- Job: carries the 212 kg traction battery of a pallet truck and ties the battery bay together.
- Datum: middle of the bay, at the top of the legs.
- The bay is 770 mm across the truck, between side plates, and 218 mm long, between two walls.
- Below: two steel legs, 125 mm wide, centred 190 mm either side of the middle.
- Above: two roller tracks, 22 mm high, running across the truck 65 mm ahead of and behind the middle. Each is held by M6 screws 325 mm either side, through 2.5 mm of track.
- The battery rolls in over a side sill 30 mm above the datum; the rollers must stand higher than that.
- Worst load: the whole battery at one outer end while it rolls in.
- Spilled acid must not collect.
- 200 a year.

The floor has to bridge from each leg to the side plate, 132.5 mm further out. I treat that end as a plain cantilever with the whole battery on its edge: 2080 N × 132.5 mm over a 218 x 12 mm section gives 53 MPa. The walls also hold its long edges, so the real figure is lower.

Twelve millimetres also puts the rollers 34 mm above the legs, 4 mm over the sill. With 8 mm they would be level with it and the tray would catch.

S355 plate welds to the bay and is laser-cut to 770 x 218 mm. The four M6 holes are tapped straight into it, so nothing has to be reached from below. Two 30 mm drains lie 315 mm either side of the middle, between the tracks and outside the legs, where acid can fall clear.

The model, in CadQuery:

```python
"""Battery floor. z = 0 is its upper face, 12 above the top of the legs."""

import cadquery as cq

HALF = 400
FRAME_T = 15
INSIDE = HALF - FRAME_T
BAY_Y = (443, 661)
WALL_T = 12
TRACK_GAUGE = 130
TRACK_SCREW_X = 325

floor = (
    cq.Workplane("XY")
    .rect(2 * INSIDE, BAY_Y[1] - BAY_Y[0])
    .extrude(-WALL_T)
    .faces(">Z")
    .workplane(origin=(0, 0, 0))
    .pushPoints([(INSIDE - 70, 0), (70 - INSIDE, 0)])
    .hole(30)  # acid drains
    .faces(">Z")
    .workplane(origin=(0, 0, 0))
    .rarray(2 * TRACK_SCREW_X, TRACK_GAUGE, 2, 2)
    .hole(6)
)

result = floor
```
